This is the fixed foot of a palletizing robot. It carries the turning column and lets the cables in. Heights are from the sole, positions from the turning axis.

- Below: eight M24 bolts at (±290, ±372) and (±372, ±290), and 20 mm locating pins at (340, 340) and (−340, −340).
- Above: reducer output at 205, spigot 330, with 18 M16 screws on a radius of 140, driven from below. Cable passage 100. The cable tube's collar, 130 × 6, lies under the output. The reducer's oil drain is a 10 mm hole at (77, 21), and is led to a plug in front.
- Column: its ring, 490 across, turns above 250. Its stop lug sweeps to radius 335 between 256 and 320. A gauge on the column hangs down to 206, within a radius of 268, and feels for a notch at radius 219, 218 up.
- Behind: a stop slider, 70 wide and 43.6 thick, with a 25 mm buffer at each end. It moves 92 each way, 364 from the axis. Above 268 its nose reaches in to 300, into the lug's path.
- At the back: a connector panel of 300 × 160.
- Inside: a cable clamp on two M8 screws 100 apart, and two M8 earth studs 36 apart.
- Load: 25 kN m tilting, 7.8 kN m turning.
- Dust and hosing. Lifted by fork truck. 300 a year.

A round drum is the direct path from the reducer's ring of screws to four corner feet. With its stop tower, cable room and panel window it suits one sand casting, and 300 a year pay for the pattern. Ductile iron bears the stop's blows.

The drum's wall is about 12 mm, and the reducer's seat is 35 thick under the M16 heads. The feet are 30 thick, spot-faced by 2. As the column turns, it can tilt the base straight toward a bolt, 0.472 m from the axis. That puts 25 × 0.472 / 0.89 = 13.3 kN on the worst bolt, which is little for an M24.

Of the sole, only the corner pads are machined, so the base can't rock on its middle. The tower rises to 330 behind the column and holds the slider's pocket, 306 long. Behind each buffer stand 30 mm of iron. The rest of the tower is cored out, and the panel's window opens into that room.

Two slots of 140 × 70 run through the drum's sides. Seat and pocket are milled from above, the sole from below.

Hose water has to run out of two places. The gutter round the reducer's seat has its floor at 202 and a lip up to 226; without drains, water would stand 13 mm above the face of the reducer's seal, at 213. So four 8 mm holes go through the gutter's floor, on the diagonals at a radius of 189. The slider's pocket would keep about 15 mm, in which the slider could rust fast; two 12 mm holes go through its floor at (−352, ±140), beyond the slider's ends even at full travel. All six lead into the hollow, which is open below.

CAD program (build123d, mm):

```python
"""Base frame."""

import math
from collections import namedtuple
from functools import cache
from types import SimpleNamespace as Sizes
from build123d import *

Seat = namedtuple("Seat", "floor size height void mouth corner", defaults=(0, 0, 12))
Holes = namedtuple("Holes", "face spots d depth kind thread pitch over", defaults=("drill", 0, 0, 0))
COARSE = {3: 0.5, 4: 0.7, 5: 0.8, 6: 1, 8: 1.25, 10: 1.5, 12: 1.75, 16: 2, 20: 2.5, 24: 3}
CLEAR = {3: 3.4, 4: 4.5, 5: 5.5, 6: 6.6, 8: 9, 10: 11, 12: 13.5, 16: 17.5, 20: 22, 24: 26}
POINT_ANGLE, HSS_ANGLE, LEAD_IN = 140, 118, 1
STOCK, DRAFT = 3, 2
MIDDLE = [(0, 0)]
UP, DOWN, NEAR, FAR, FORE, AFT = (0, 0, 1), (0, 0, -1), (0, -1, 0), (0, 1, 0), (1, 0, 0), (-1, 0, 0)


def polar(r, angle):
    return r * math.cos(math.radians(angle)), r * math.sin(math.radians(angle))


def circle_of(count, diameter, first=0.0):
    return [polar(diameter / 2, first + 360 * k / count) for k in range(count)]


def corners(length, width):
    return [(i * length / 2, j * width / 2) for i, j in ((1, 1), (-1, 1), (-1, -1), (1, -1))]


def pair(apart, angle=0.0):
    return circle_of(2, apart, angle)


def facing(origin, normal, x_dir=None):
    return Plane(origin, x_dir or (FAR if abs(tuple(normal)[0]) > 0.99 else FORE), normal)


def under(plane, z=0.0):
    """The plane at height z that looks the other way."""
    return Plane(plane.offset(z).origin, plane.x_dir, -plane.z_dir)


def beside(plane, x, y, z=0.0):
    return Plane(plane.from_local_coords((x, y, z)), plane.x_dir, plane.z_dir)


def radial(plane, r, angle, z):
    """The plane that looks outward at a radius and an angle about a plane's normal; its y runs along that normal."""
    return Plane(plane.location * Rot(0, 0, angle) * Plane((r, 0, z), FAR, FORE).location)


MASTERING = Sizes(a1=-20, a2=-90, a3=90)  # the robot's joint angles when its gauges are set; only a1, the column's, is used here
A1_SEAT = 205
J1 = facing((0, 0, A1_SEAT), UP)
A1_REDUCER = Sizes(name="hollow cycloidal reducer size 320C, 37:1, 3136 N m, 7840 peak", output_d=330, pilot_d=380, flange_d=440, case=(8, 100), flange=(40, 70),
                   case_screw=12, case_spots=circle_of(24, 410, 7.5), case_thread=29, output_screw=16, output_spots=[polar(140, a + b) for a in (60, 180, 300) for b in (-35, -21, -7, 7, 21, 35)],
                   pins=60, pin_circle=344, pin_d=9, throw=1.8, module=2, sun=75, planet=45, planets=(104, 122), cam_d=52, journal_d=32, post_d=56, post_circle=240,
                   bore=120, sleeve_d=140, sun_bearing=(140, 175, 18), ledge=4, drain=(80, 15, 10), race=16, kg=(27, 27.5, 5.2, 1.5, 2.3, 0.2, 4.7))
A1_STAGE = Sizes(module=2, wheel=140, pinion=26, backlash=0.16, teeth=(134, 158), web=12, recess_d=240, hub_d=46, screw=8, spots=circle_of(8, 176), collar_d=196,
                 bearing=(175, 160, 178), relief=167, seal=(150, 192, 204), tube_bore=100, tube_nose=114.5, tube_collar=(130, 6), motor_face=225, washer=(34, 6), end_screw=45)
OIL_PLUG, OIL_PLUG_PITCH, OIL_PLUG_LENGTH = 16, 1.5, 10  # DIN 906


def tapped(face, spots, d, thread, over=0, pitch=0):
    return Holes(face, spots, d, thread + math.ceil(3 * (pitch or COARSE[d])), "tap", thread, pitch, over)


def carrier_seat(j, r, face_d, void, thick, spot_d=0, over=12):
    """Face, H7 recess, screw holes and spot faces for a reducer's output."""
    lip = min(r.case[0] - 2, 4)
    return [Seat(j.offset(lip), face_d, STOCK + 1, r.output_d - 12),
            Seat(j, r.output_d, lip + STOCK + 1, void, lip),
            Holes(j, r.output_spots, CLEAR[r.output_screw], thick + 6),
            Holes(under(j, -thick - STOCK), r.output_spots, spot_d or 1.5 * r.output_screw + 3, STOCK, "flat", over=over)]


def notch(face):
    return Holes(face, MIDDLE, 8, 0.5, "notch", over=STOCK)


CLAMP_WIDTH = 36
CLAMP_SCREWS_APART = 100
CLAMP_LENGTH = 120


def clamp_holes(face):
    return tapped(face, pair(CLAMP_SCREWS_APART, 90), 8, 18)


FOOT, FOOT_THICK, FOOT_PAD, FOOT_CORNER = 830, 30, 190, 105
FOOT_BOLTS = [(i * x, j * y) for x, y in ((290, 372), (372, 290)) for i in (1, -1) for j in (1, -1)]
FOOT_PINS, FOOT_PIN_D = [(340, 340), (-340, -340)], 20
BASE_PARTING, BASE_WALL, BASE_FLAT, BASE_SEAT_THICK = 12, 12, 398, 35
DRUM = [(0, 6), (414, 6), (415, BASE_PARTING), (414, 28), (406, 34, 6), (394, 192, 34), (222, 200, 10), (218, 226), (196, 226), (194, 202, 4), (184, 202, 4), (183, 212), (0, 212)]
DRUM_ROOM = [(0, -60), (372, -60), (376, 34), (393, 44, 6), (383, 180, 24), (200, 188, 10), (180, 167), (55, 167), (53, 260), (0, 260)]
FORK_SLOT, FORK_SLOT_AT, FORK_BRIDGE = (140, 70), (305, 130), 190  # width, height; y, z; the wall between its two mouths
APRON_WIDTH, APRON_FLOOR, APRON_BACK = 320, 100, 226  # the recess between the fork slots
APRON_RIBS, APRON_RIB = (-100, 100), (114, 70, 18)  # y; length, height, thickness
TOWER_PLAN, TOWER_TOP, TOWER_DRAFT = [(-412, -225), (-300, -262), (-230, -240), (-230, 240), (-300, 262), (-412, 225)], 330, 1.5
TOWER_ROOMS = [((-351, 0, 220), (80, 410), 80), ((-354, 198, 290), (62, 30), 270), ((-354, -198, 290), (62, 30), 270)]  # ceiling, size, height; 30 mm of iron stand behind each buffer
LUG_SWEEP, LUG_FLOOR = 342, 246
STOP_POCKET, STOP_POCKET_AT, STOP_FLOOR = (44, 306), -364, 234
STOP_COVER_SPOTS = [(-385, 180), (-335, 180), (-385, -180), (-335, -180)]
PANEL_WINDOW = (240, 120)
PANEL_SPOTS = corners(276, 136)
PANEL_FACE = Plane(Pos(TOWER_PLAN[0][0], 0, BASE_PARTING) * Rot(0, TOWER_DRAFT, 0) * Plane((0, 0, 104), NEAR, AFT).location)
BASE_CLAMP_FACE = facing((-262, 0, 160), DOWN)
BASE_EARTH_FACE, BASE_EARTH_PAD, BASE_EARTH_SPOTS = facing((-255, -125, 160), DOWN), (30, 66), pair(36, 90)  # milled, and masked from the paint
BASE_CUTS = [*carrier_seat(J1, A1_REDUCER, 376, 100, BASE_SEAT_THICK), Seat(BASE_EARTH_FACE, (BASE_EARTH_PAD[0] + 12, BASE_EARTH_PAD[1] + 12), STOCK + 1),
             Seat(J1.offset(-A1_STAGE.tube_collar[1]), A1_STAGE.tube_collar[0] + 1, A1_STAGE.tube_collar[1], 100, A1_STAGE.tube_collar[1]),
             Seat(facing((-325, 0, TOWER_TOP), UP), (190, 540), STOCK + 1),
             Seat(facing((STOP_POCKET_AT, 0, STOP_FLOOR), UP), STOP_POCKET, TOWER_TOP - STOP_FLOOR, 0, TOWER_TOP - STOP_FLOOR, 11),
             Seat(facing((STOP_POCKET_AT + 44, 0, LUG_FLOOR + 8), UP), (64, 290), TOWER_TOP - LUG_FLOOR - 8),
             tapped(facing((0, 0, TOWER_TOP), UP), STOP_COVER_SPOTS, 8, 18),
             Holes(facing((0, 0, FOOT_THICK), UP), FOOT_BOLTS, 48, 2, "flat"), Holes(facing((0, 0, FOOT_THICK), UP), FOOT_BOLTS, CLEAR[24], FOOT_THICK + 0.3, "flat"),
             *[Seat(facing((x, y, 0), DOWN), (FOOT_PAD + 30, FOOT_PAD + 30), STOCK + 1) for x, y in corners(FOOT - FOOT_PAD, FOOT - FOOT_PAD)],
             Holes(facing((0, 0, 0), DOWN), [(x, -y) for x, y in FOOT_PINS], FOOT_PIN_D, 20, "ream")]
BASE_DRAINS = Holes(facing((0, 0, 200), UP), [(170, 195), (170, -195), (-170, 195), (-170, -195)], 10, 22, over=STOCK)
GUTTER_DRAINS = Holes(facing((0, 0, 202), UP), circle_of(4, 378, 45), 8, 32, over=STOCK)  # they keep hose water off the reducer's seal
POCKET_DRAINS = Holes(facing((0, 0, STOP_FLOOR), UP), [(-352, 140), (-352, -140)], 12, 18, over=1)  # the slider never covers them, and they drip clear of the drum's wall
A1_TRACK, A1_GAUGE_ANGLE, A1_GAUGE_AT = 219, 37.5, 218
A1_DRAIN_SPOT, A1_DRAIN_LEVEL = polar(*A1_REDUCER.drain[:2]), 183  # the oil leaves through the carrier and a gallery that ends in the apron
A1_DRAIN = Holes(facing((APRON_BACK + 4, A1_DRAIN_SPOT[1], A1_DRAIN_LEVEL), FORE), MIDDLE, OIL_PLUG, 163, "tap", OIL_PLUG_LENGTH + 4, OIL_PLUG_PITCH, STOCK)
BASE_JIG = [BASE_DRAINS, GUTTER_DRAINS, POCKET_DRAINS, tapped(PANEL_FACE, PANEL_SPOTS, 6, 14), clamp_holes(BASE_CLAMP_FACE), notch(radial(Plane.XY, A1_TRACK, A1_GAUGE_ANGLE + MASTERING.a1, A1_GAUGE_AT)),
            tapped(BASE_EARTH_FACE, BASE_EARTH_SPOTS, 8, 21), A1_DRAIN, Holes(J1, [A1_DRAIN_SPOT], A1_REDUCER.drain[2], A1_SEAT - A1_DRAIN_LEVEL)]


def outline(points, radius=0.0, plane=Plane.XY):
    """A closed sketch through points; each corner takes its own third number, or else radius, as its round."""
    flat = [p[:2] for p in points]
    anticlockwise = sum(a[0] * b[1] - b[0] * a[1] for a, b in zip(flat, flat[1:] + flat[:1])) > 0
    with BuildSketch(plane) as sketch:
        Polygon(*(flat if anticlockwise else flat[::-1]), align=None)
        for x, y, *own in points:
            if r := (own[0] if own else radius):
                fillet(sketch.vertices().sort_by_distance((x, y, 0))[0], r)
    return sketch.sketch


def patch(plane, size, corner=12.0):
    """A round or an oblong sketch."""
    with BuildSketch(plane) as sketch:
        RectangleRounded(*size, corner) if isinstance(size, tuple) else Circle(size / 2)
    return sketch.sketch


def prism(sketch, height, taper=0.0):
    with BuildPart() as part:
        extrude(sketch, height, taper=taper)
    return part.part


def drafted(sketch, up, down, draft=DRAFT):
    """A boss that narrows both ways from the parting on which its sketch lies."""
    with BuildPart() as part:
        extrude(sketch, up, taper=draft)
        if down:
            plane = Plane(sketch.faces()[0])
            mirror(prism(sketch, down, draft), plane)
    return part.part


def pad(face, size, deep, corner=12.0, draft=DRAFT):
    """A pad that ends on a face and spreads toward its root."""
    grow = 2 * deep * math.tan(math.radians(draft))
    root = tuple(s + grow for s in size) if isinstance(size, tuple) else size + grow
    return prism(patch(face.offset(-deep), root, corner + grow / 2), deep, draft)


def spun(points, plane=Plane.XY):
    """The solid that an outline of (radius, height) sweeps about a plane's normal."""
    with BuildPart() as part:
        revolve(plane.location * outline(points, plane=Plane.XZ), Axis(plane.origin, plane.z_dir))
    return part.part


def pitch_of(holes):
    return holes.pitch or COARSE[holes.d]


def drill_size(holes):
    return {"tap": lambda: round((holes.d - pitch_of(holes)) * 10 + 0.01) / 10, "ream": lambda: holes.d - 0.3, "bore": lambda: holes.d - 0.5}.get(holes.kind, lambda: holes.d)()


def drill_point(holes):
    """Notches and long galleries are cut with HSS drills."""
    angle = HSS_ANGLE if holes.kind == "notch" or holes.depth > 10 * holes.d else POINT_ANGLE
    return 0 if holes.kind in ("flat", "bore") else drill_size(holes) / 2 / math.tan(math.radians(angle / 2))


def cutters(cut):
    """The solids that a Seat or a set of Holes takes away."""
    if isinstance(cut, Seat):
        solids = [prism(patch(cut.floor, cut.size, cut.corner), cut.height)]
        if cut.mouth:
            wide = tuple(s + 2 * LEAD_IN for s in cut.size) if isinstance(cut.size, tuple) else cut.size + 2 * LEAD_IN
            solids.append(prism(patch(under(cut.floor, cut.mouth), wide, cut.corner + LEAD_IN), 2 * LEAD_IN, 45))
        return solids
    core, full = drill_size(cut) / 2, {"tap": cut.thread, "ream": cut.depth - 0.5, "bore": cut.depth - 0.5}.get(cut.kind)
    side = [(cut.d / 2, -full), (core, -full)] if full else []
    points = [(0, cut.over), (cut.d / 2, cut.over), *side, (core, -cut.depth), (0, -cut.depth - drill_point(cut))]
    hole = spun(points)
    return [beside(cut.face, x, y).location * hole for x, y in cut.spots]


def machine(*cuts):
    """Takes seats and holes out of the part that is being built."""
    if solids := [solid for cut in cuts for solid in cutters(cut)]:
        add(solids, clean=False, mode=Mode.SUBTRACT)


def fork_slots():
    y, z = FORK_SLOT_AT
    with BuildPart() as slot:
        extrude(patch(facing((0, y, z), FORE), FORK_SLOT, 24), FOOT / 2, both=True)
        for end in (1, -1):
            extrude(patch(facing((end * (FORK_BRIDGE + 200) / 2, y, z), FAR), (200, FORK_SLOT[1] - 4), 24), FOOT / 2 - y)
    return [slot.part, Rot(0, 0, 180) * slot.part]


def apron(grow=0.0):
    """The recess in the front of the base."""
    with BuildPart() as recess:
        extrude(patch(facing((APRON_BACK + 150, 0, APRON_FLOOR + 140), DOWN), (300 + 2 * grow, APRON_WIDTH + 2 * grow + 16), 40 + grow), 140 + grow, taper=4)
        fillet(recess.edges().group_by(Axis.Z)[0], 12 + grow)
    return recess.part


def apron_rib(y):
    length, high, thick = APRON_RIB
    with BuildPart() as rib:
        extrude(patch(facing((APRON_BACK + length / 2, y, APRON_FLOOR - 2), UP), (length + 12, thick), 4), high + 2, taper=DRAFT)
        split(bisect_by=facing((APRON_BACK + length, y, APRON_FLOOR), (high, 0, length), FAR), keep=Keep.BOTTOM)
    return rib.part


def base_flats(inset=0.0):
    lean = 200 * math.tan(math.radians(DRAFT))
    return [prism(outline([(side * y, z) for y, z in ((BASE_FLAT - inset, FOOT_THICK + 6 - 2 * inset), (BASE_FLAT - inset - lean, 236), (450, 236), (450, FOOT_THICK + 6 - 2 * inset))], plane=Plane.YZ.offset(-250)), 500)
            for side in (1, -1)]


@cache
def base_frame_skin():
    edge, pad_from = FOOT / 2, FOOT / 2 - FOOT_PAD
    with BuildPart() as skin:
        add(spun(DRUM, Plane.XY.rotated((0, 0, 180))))
        add([*base_flats(), apron()], mode=Mode.SUBTRACT)
        add([apron_rib(y) for y in APRON_RIBS])
        foot = [(edge, 175, 60), (edge, edge - FOOT_CORNER, 40), (edge - FOOT_CORNER, edge, 40), (175, edge, 60), (90, 385, 0), (385, 90, 0)]
        sole = [(edge - 6, pad_from + 15), (edge - 6, edge - FOOT_CORNER - 3), (edge - FOOT_CORNER - 3, edge - 6), (pad_from + 15, edge - 6), (pad_from + 15, 330), (330, pad_from + 15)]
        for turn in range(0, 360, 90):
            add(drafted(outline(foot, plane=Plane.XY.rotated((0, 0, turn)).offset(BASE_PARTING)), FOOT_THICK - BASE_PARTING, BASE_PARTING - 5))
            add(drafted(outline(sole, 20, Plane.XY.rotated((0, 0, turn)).offset(BASE_PARTING)), 2, BASE_PARTING + STOCK))
        with BuildPart() as tower:
            add(drafted(outline(TOWER_PLAN, 30, Plane.XY.offset(BASE_PARTING)), TOWER_TOP + STOCK - BASE_PARTING, BASE_PARTING - 7, TOWER_DRAFT))
            add(spun([(0, 190), (280, 190), (296, LUG_FLOOR, 8), (LUG_SWEEP, LUG_FLOOR, 4), (LUG_SWEEP + 3, 350), (0, 350)]), mode=Mode.SUBTRACT)
            for side in (1, -1):
                extrude(outline([(side * 275, 150), (side * 205, 350), (side * 300, 350)], plane=Plane.YZ.offset(-450)), 260, mode=Mode.SUBTRACT)
            add(pad(facing((STOP_POCKET_AT + 20, 0, LUG_FLOOR + 8 + STOCK), DOWN), (80, 270), 90), mode=Mode.SUBTRACT)
    return skin.part


@cache
def base_frame_room():
    with BuildPart() as room:
        add([spun(DRUM_ROOM), *[pad(facing(spot, UP), size, height, 14, 1.2) for spot, size, height in TOWER_ROOMS]])
        add([*base_flats(BASE_WALL), apron(BASE_WALL)], mode=Mode.SUBTRACT)
        for side in (1, -1):  # the walls of the fork slots
            add(prism(patch(facing((-FOOT / 2, side * (FORK_SLOT_AT[0] + 40), FORK_SLOT_AT[1] + 20), FORE), (FORK_SLOT[0] + 80 + 2 * BASE_WALL, FORK_SLOT[1] + 40 + 2 * BASE_WALL), 34), FOOT), mode=Mode.SUBTRACT)
        add(prism(patch(PANEL_FACE.offset(-90), PANEL_WINDOW, 20), 120))
        gallery_rib = pad(facing((APRON_BACK - 32, A1_DRAIN_SPOT[1], A1_DRAIN_LEVEL - 19), DOWN), (60, 38), 32)
        add([pad(BASE_CLAMP_FACE, (CLAMP_WIDTH, CLAMP_LENGTH + 6), 32), pad(BASE_EARTH_FACE.offset(STOCK), BASE_EARTH_PAD, 35), gallery_rib], mode=Mode.SUBTRACT)
    return room.part


with BuildPart() as base:
    add(base_frame_skin())
    add([base_frame_room(), *fork_slots()], mode=Mode.SUBTRACT)
    machine(*BASE_CUTS, *BASE_JIG)

result = base.part
```
